An encoder rides on the end of a motor's shaft, and this link must keep its body from turning while letting it move along the shaft by 0.5 mm with no more than 12 N on its bearings. Take the encoder's two mounting pads as datum: they face forward, are 6 mm across and 1 mm proud of the body, are tapped M3 and stand 26 mm apart across the axis; at right angles to them, two M3 bosses on the housing stand 57 mm apart, their faces 5.2 mm further back. Beside one of them, 18 mm off at right angles to the line that joins the two, stands an earth boss 8 mm across, its face 5.5 mm behind the pads. The encoder's body is 37 mm across and its turning shaft 12 mm, a wall lies 1.3 mm ahead of the pads (2.8 mm within 35 mm diameter), the angle must be adjustable by 8 degrees either way, and 20,000 are used each year at up to about 100 °C.

Stiff one way and soft the other is what thin sheet does well, so the arm is 0.3 mm hard stainless 301, blanked and bent.

The middle is a flat frame with a window of 31 x 20.6 mm, which clears the turning shaft. The pads are screwed to the middles of two beams, 31 mm long and 5.4 mm wide. Each pad and its screw's head clamp about 6 mm of their beam, which leaves 12.5 mm free on either side. With rigid ends the pair would give about 58 N per mm; since the frame's sides twist and the wings bend, I estimate 16, or 8 N at 0.5 mm. That is to be measured. Against turning, the same beams work in their own plane and hardly give.

At each side a wing steps back 5.5 mm to its boss, passing the encoder's body with 3 mm to spare. The wings are 18 mm wide, which keeps them stiff against turning. Each has an arc slot 3.4 mm wide on 28.5 mm radius, long enough for the encoder to turn 10 degrees either way before its screw is tightened. Towards the earth boss, though, the wing's edge meets that boss first, at about 9.5 degrees; at the 8 needed it clears the boss by 0.8 mm. Wings 20 mm wide would meet it at about 7.7 degrees, which is too soon.

The part in CadQuery (millimetres):

```python
"""Torque arm. Stiff against turning, soft along the shaft: 16 N a mm, so the 0.5 that the encoder's place may stray loads its bearings with 8 N. The arc slots set the encoder's angle. Z points back from the frame's front face, so the encoder's pads seat at Z = 0.3; they lie along Y, and the bosses along X."""

import math

import cadquery as cq

ENCODER_PITCH = 26
ARM_T = 0.3
ARM_BEND_R = 1.2
ARM_RISE = 5.5
ARM_FRAME, ARM_WINDOW, ARM_CORNER_R = (38, 31.4), (31, 20.6), 3
ARM_W, ARM_LEG_X, ARM_SPAN, ARM_PITCH, ARM_SWING = 18, 21.5, 68, 57, 20  # the wings' width clears the earth boss at 8 degrees
ARM_HOLE, ARM_SLOT, ARM_TIP_R = 3.2, 3.4, 2


def arm_frame():
    """The torque arm's flat middle, out to the wings' first bends: two slim beams cross under the encoder's pads."""
    window = cq.Workplane("XY").rect(*ARM_WINDOW).extrude(ARM_T).edges("|Z").fillet(ARM_CORNER_R)
    return (
        cq.Workplane("XY")
        .rect(*ARM_FRAME)
        .extrude(ARM_T)
        .edges("|Z")
        .fillet(ARM_CORNER_R)
        .union(cq.Workplane("XY").rect(2 * (ARM_LEG_X - ARM_BEND_R), ARM_W).extrude(ARM_T))
        .edges("|Z")
        .filter(lambda e: abs(abs(e.Center().x) - ARM_FRAME[0] / 2) < 0.01 and abs(abs(e.Center().y) - ARM_W / 2) < 0.01)
        .fillet(0.8)
        .cut(window)
        .cut(cq.Workplane("XY").rarray(1, ENCODER_PITCH, 1, 2).circle(ARM_HOLE / 2).extrude(ARM_T))
    )


def arm_slot():
    """The cutter for one arc slot, centred on +X."""
    near, far = (ARM_PITCH - ARM_SLOT) / 2, (ARM_PITCH + ARM_SLOT) / 2
    c, s = math.cos(math.radians(ARM_SWING / 2)), math.sin(math.radians(ARM_SWING / 2))
    return (
        cq.Workplane("XY")
        .moveTo(near * c, -near * s)
        .threePointArc((near, 0), (near * c, near * s))
        .tangentArcPoint((far * c, far * s), relative=False)
        .threePointArc((far, 0), (far * c, -far * s))
        .tangentArcPoint((near * c, -near * s), relative=False)
        .close()
        .extrude(2 * ARM_RISE)
    )


inside, outside, leg, tip = ARM_BEND_R, ARM_BEND_R + ARM_T, ARM_LEG_X, ARM_SPAN / 2
arm = (
    cq.Workplane("XZ")
    .moveTo(leg - inside - 0.2, 0)
    .lineTo(leg - inside, 0)
    .tangentArcPoint((leg + ARM_T, outside), relative=False)
    .lineTo(leg + ARM_T, ARM_RISE - inside)
    .tangentArcPoint((leg + outside, ARM_RISE), relative=False)
    .lineTo(tip, ARM_RISE)
    .lineTo(tip, ARM_RISE + ARM_T)
    .lineTo(leg + outside, ARM_RISE + ARM_T)
    .tangentArcPoint((leg, ARM_RISE - inside), relative=False)
    .lineTo(leg, outside)
    .tangentArcPoint((leg - inside, ARM_T), relative=False)
    .lineTo(leg - inside - 0.2, ARM_T)
    .close()
    .extrude(ARM_W / 2, both=True)
    .edges("|Z and >X")
    .fillet(ARM_TIP_R)
    .cut(arm_slot())
    .mirror("YZ", union=True)
    .union(arm_frame())
)

result = arm
```
